- Top and sides of an electrical box behind a robot's column; hands will touch it. Heights count from the rails' lower ends, distances from the column's axis.
- Column: 200 mm diameter. Two rails on it at 38° either side of straight back, each 14 wide, 18 deep, 154 high. M3 threads in their outer sides, 110 mm from the axis, at heights 34, 73 and 112.
- Rear covers, 164 mm wide and reaching 158 high, lie against the plane 185.5 mm back. M3 screws 72 mm either side of centre, at 14, 42, 64 and 114; they need threads here.
- A circuit carrier, 161 mm wide, is screwed through the sides with M3, 118 mm back, at 60 and 96.
- An 8 mm air hose leaves through the top.
- The floor belongs to a rear cover, whose earth stud bonds the column through this part. 300 per year.

The box needs a closed top and sides, a grip on the rails and a frame for the covers. One folded blank of 1.5 mm DC01 gives all of these without a weld.

The sides stand 161 mm apart inside, to take the carrier. At the front they turn inward as flaps that lie flat on the rails, three screws each. At the rear they turn in as 16 mm tabs with pressed-in M3 nuts, because the sheet is too thin to thread. The tabs end at 122 mm, below the rounded shoulders, so the two bends don't meet.

The shoulders have a 9 mm inside radius, kind to hands. The top runs on to the column and is cut to a 100.6 mm radius, which leaves 0.6 mm before coating. The shell is tumbled, its nuts are pressed in, then it is powder coated. The nuts' threads and an 8 mm spot under each flap screw's head are masked and stay bare, because the earth passes there.

The model, in FreeCAD:

```python
"""Box shell. X runs from the column's axis."""

import FreeCAD as App
import Part
from FreeCAD import Vector
from math import atan2, cos, degrees, hypot, radians, sin, tan

NEAR, FAR = -1, 1  # the box's sides, on -Y and +Y
SIDES = (NEAR, FAR)
CLEAR = {2.5: 2.9, 3: 3.4, 4: 4.5, 5: 5.5, 6: 6.6}


def polar(radius, angle):
    return radius * cos(radians(angle)), radius * sin(radians(angle))


SHEET, BEND_R = 1.5, 1.5
BOX_R = 9  # the roundest shoulder that the brake's die for this sheet takes
BOX_Y = 82
BOX_H = 158
BOX_REAR = 185.5
RAIL_ANGLE = 38
RAIL_W = 14
FLAP_R, FLAP_END, FLAP_H, FLAP_SCREWS = 110, 100.7, 144, (34, 73, 112)
FLAP_PEAK, FLAP_SLOPE = 155, (110, 118)  # the flap rises toward the column, between these radii
FLAP_X = (BOX_Y * cos(radians(RAIL_ANGLE)) - RAIL_W / 2 - SHEET) / sin(radians(RAIL_ANGLE))
BOX_FRONT = FLAP_X + 1.1
SADDLE_R, SADDLE_X = 100.6, 70
BOX_HOLE, BOX_HOLE_D = (148, 0), 9
TAB_W, TAB_Z, RELIEF = 16, (4, 122), 2  # the tabs end below the shoulders
PANEL_SCREWS, LID_SCREWS = ([(s * 72, z) for s in SIDES for z in heights] for heights in ((14, 42), (64, 114)))
CLINCH_HOLE = 4.2
CARRIER_Z = 78
CARRIER_SCREWS = [(118, CARRIER_Z + z) for z in (-18, 18)]


def turned(points, angle):
    return [polar(hypot(*p), degrees(atan2(p[1], p[0])) + angle) for p in points]


def layer(face, z0, z1):
    return face.translated(Vector(0, 0, z0)).extrude(Vector(0, 0, z1 - z0))


def section(face, x0, x1):
    """An end outline (y, z) from x0 to x1."""
    face.Placement = App.Placement(Vector(x0, 0, 0), App.Rotation(Vector(1, 1, 1), 120))
    return face.extrude(Vector(x1 - x0, 0, 0))


def outline(points):
    """A polygon; a third number rounds that corner."""
    corners = [Vector(p[0], p[1], 0) for p in points]
    bends = []
    for i, p in enumerate(corners):
        if len(points[i]) > 2:
            r = points[i][2]
            u = (corners[i - 1] - p).normalize()
            v = (corners[(i + 1) % len(corners)] - p).normalize()
            half = u.getAngle(v) / 2
            middle = p + (u + v).normalize() * (r / sin(half) - r)
            bends.append((p + u * (r / tan(half)), middle, p + v * (r / tan(half))))
        else:
            bends.append((p,))
    edges = []
    for i, bend in enumerate(bends):
        edges.append(Part.LineSegment(bends[i - 1][-1], bend[0]).toShape())
        if len(bend) > 1:
            edges.append(Part.Arc(*bend).toShape())
    return Part.Face(Part.Wire(edges))


def box_end(inset=0):
    y, z, r = BOX_Y - inset, BOX_H - inset, BOX_R + SHEET - inset
    return outline([(-y, 0), (y, 0), (y, z, r), (-y, z, r)])


def flap_peak(s):
    points = [(FLAP_END, FLAP_H), (FLAP_SLOPE[1], FLAP_H), (FLAP_SLOPE[0], FLAP_PEAK), (FLAP_END, FLAP_PEAK)]
    wire = Part.makePolygon([Vector(x, s * RAIL_W / 2, z) for x, z in points + points[:1]])
    peak = Part.Face(wire).extrude(Vector(0, s * SHEET, 0))
    return peak.rotated(Vector(0, 0, 0), Vector(0, 0, 1), s * RAIL_ANGLE)


t, r, y = SHEET, BEND_R, BOX_Y
tip_out, tip_in = turned([(FLAP_END, RAIL_W / 2 + t), (FLAP_END, RAIL_W / 2)], RAIL_ANGLE)
flap = [(BOX_FRONT, y), (FLAP_X, y, r + t), tip_out, tip_in, (FLAP_X + t * tan(radians(RAIL_ANGLE / 2)), y - t, r), (BOX_FRONT, y - t)]
root = BOX_REAR - r - t - 1
tab = [(root, y), (BOX_REAR, y, r + t), (BOX_REAR, y - TAB_W), (BOX_REAR - t, y - TAB_W), (BOX_REAR - t, y - t, r), (root, y - t)]
flat_y = y - t - BOX_R - 1
saddle_y = flat_y - (BOX_FRONT - SADDLE_X) * tan(radians(RAIL_ANGLE))

shell = section(box_end(), BOX_FRONT, BOX_REAR).cut(section(box_end(t), BOX_FRONT, BOX_REAR))
saddle = outline([(BOX_FRONT, flat_y), (SADDLE_X, saddle_y), (SADDLE_X, -saddle_y), (BOX_FRONT, -flat_y)])
shell = shell.fuse(layer(saddle, BOX_H - t, BOX_H)).removeSplitter()
shell = shell.cut(Part.makeCylinder(SADDLE_R, t, Vector(0, 0, BOX_H - t)))
shell = shell.cut(Part.makeBox(BOX_REAR - root, 2 * y, TAB_Z[1] + RELIEF, Vector(root, -y, 0)))

sheets, holes = [], []
for s in SIDES:
    sheets.append(layer(outline([(p[0], s * p[1], *p[2:]) for p in flap]), 0, FLAP_H))
    sheets.append(flap_peak(s))
    sheets.append(layer(outline([(p[0], s * p[1], *p[2:]) for p in tab]), *TAB_Z))
    for x, z in CARRIER_SCREWS:
        holes.append(Part.makeCylinder(CLEAR[3] / 2, t, Vector(x, s * y, z), Vector(0, -s, 0)))
    for z in FLAP_SCREWS:
        hole = Part.makeCylinder(CLEAR[3] / 2, t, Vector(FLAP_R, s * (RAIL_W / 2 + t), z), Vector(0, -s, 0))
        holes.append(hole.rotated(Vector(0, 0, 0), Vector(0, 0, 1), s * RAIL_ANGLE))
for hole_y, z in PANEL_SCREWS + LID_SCREWS:
    holes.append(Part.makeCylinder(CLINCH_HOLE / 2, t, Vector(BOX_REAR, hole_y, z), Vector(-1, 0, 0)))
holes.append(Part.makeCylinder(BOX_HOLE_D / 2, t, Vector(*BOX_HOLE, BOX_H - t)))  # for the user's air hose

shell = shell.multiFuse(sheets).removeSplitter()
result = shell.cut(holes)
Part.show(result)
```
